Inside the sealed body of an underwater crawler sits a printed nylon box with the valve driver board, and this part keeps leaked water and oil mist out of it at the lid. The box's rim measures 200 × 98 mm outside with 6 mm corners and is 6 mm wide, widening to 17 mm square at the corners. There, 92 mm and 40 mm from the box's middle, stand four round stops of 8 mm that hold the steel lid 2 mm above the rim. Only four M3 screws in small inserts pull the lid down. It is opened for service now and then; 60 a year.

Four M3 screws in plastic cannot squeeze solid rubber along the whole rim, and a printed rim is never quite flat. I use closed-cell nitrile foam, which gives way under a light load, does not soak up water and stands oil.

The stops fix the gap at 2 mm, so the thickness sets the squeeze. From 3 mm the foam is pressed by a third, whoever tightens the screws. The gasket follows the rim inside and out, and its corners fill the 17 mm squares. Holes of 8.5 mm there drop over the stops, which also hold it in place while the lid goes on.

It is cut by a knife plotter in one piece from sheet, so there are no joints and no die to pay for. A laser is out: this foam is usually nitrile blended with PVC, which gives off hydrogen chloride when it burns, and that harms the lungs and the machine.

The model, in FreeCAD:

```python
"""Box gasket."""

import math

import FreeCAD as App
import Part
from FreeCAD import Vector

BOX_L = 200
BOX_W = 98
BOX_RIM = 6
BOX_CORNER = 17
BOX_GASKET_T = 3
BOX_STOP_D = 8
BOX_POSTS = [(x, y) for x in (-92, 92) for y in (-40, 40)]


def outline(*corners):
    """A closed outline; a third number rounds that corner."""
    points = [Vector(c[0], c[1], 0) for c in corners]
    bends = []
    for i, c in enumerate(corners):
        p = points[i]
        if len(c) > 2:
            r = c[2]
            back = (points[i - 1] - p).normalize()
            ahead = (points[(i + 1) % len(points)] - p).normalize()
            half = back.getAngle(ahead) / 2
            setback = r / math.tan(half)
            middle = p + (back + ahead).normalize() * (r / math.sin(half) - r)
            bends.append((p + back * setback, middle, p + ahead * setback))
        else:
            bends.append((p,))
    edges = []
    for i, bend in enumerate(bends):
        edges.append(Part.LineSegment(bends[i - 1][-1], bend[0]).toShape())
        if len(bend) > 1:
            edges.append(Part.Arc(*bend).toShape())
    return Part.Face(Part.Wire(edges))


def mirrored(corners):
    """A right half and its mirror image."""
    return [*corners, *((-c[0], *c[1:]) for c in corners[::-1])]


def box_opening(wall):
    """The corners stay solid, for the lid's inserts."""
    x, y, u, v = BOX_L / 2 - wall, BOX_W / 2 - wall, BOX_L / 2 - BOX_CORNER, BOX_W / 2 - BOX_CORNER
    return outline(*mirrored([(u, -y, 2), (u, -v, 6), (x, -v, 2), (x, v, 2), (u, v, 6), (u, y, 2)]))


up = Vector(0, 0, BOX_GASKET_T)
gasket = outline(*mirrored([(BOX_L / 2, -BOX_W / 2, 6), (BOX_L / 2, BOX_W / 2, 6)])).extrude(up)
gasket = gasket.cut(box_opening(BOX_RIM).extrude(up))
for x, y in BOX_POSTS:
    gasket = gasket.cut(Part.makeCylinder(BOX_STOP_D / 2 + 0.25, BOX_GASKET_T, Vector(x, y, 0)))

result = gasket
Part.show(result)
```
